A depth camera in the nose of a floor scrubber robot looks down at 45° through an opening in a plastic housing, and this part closes the opening against splashes and dust while it hides the camera and passes near infrared. On the housing's flat inner face, where there is room for 90 × 35 mm, the opening measures about 74 × 20.4 mm, with rounded ends so blunt that its lower edge runs straight to 33 mm on each side of the middle; from its middle, the camera's three lenses, up to 11 mm across, sit 28 and 10 mm to one side and 24 mm to the other. Nothing presses on it, and 1,200 are needed a year.

The camera needs a flat, clean pane, so this is a plain piece of acrylic filter sheet: dark to the eye and clear to infrared. At 1.5 mm it is stiff enough for so small an opening.

A laser cuts the outline and leaves smooth edges, and no mould is needed. The pane is 84 × 27 mm with fully rounded ends, which are slimmer than the opening's. It is glued to the inner face, where knocks from outside press the housing and not the bond.

It overlaps the opening by about 5 mm at the ends and 3.3 mm along the sides, and by 2.3 mm at the two lower corners, which set its size. A pane of 80 × 23 mm would overlap by a mere 0.3 mm there. That is too narrow a bond: a pane glued 0.5 mm off could leave a gap that lets splashes in. The larger pane still fits the room on the inner face. There are no holes or steps, and all three lenses look through undisturbed sheet.

CAD program (CadQuery, mm):

```python
"""Lower window."""

import cadquery as cq

LOWER_EYE = (74, 18)
PANE_T = 1.5
LOWER_PANE_EXTRA = 4  # the lower eye is wider and blunter at the wall's inner face, and its corners need 2 of overlap


def pane(length, width):
    return cq.Workplane("XY").slot2D(length + 6, width + 5).extrude(PANE_T)


result = pane(*(size + LOWER_PANE_EXTRA for size in LOWER_EYE))
```
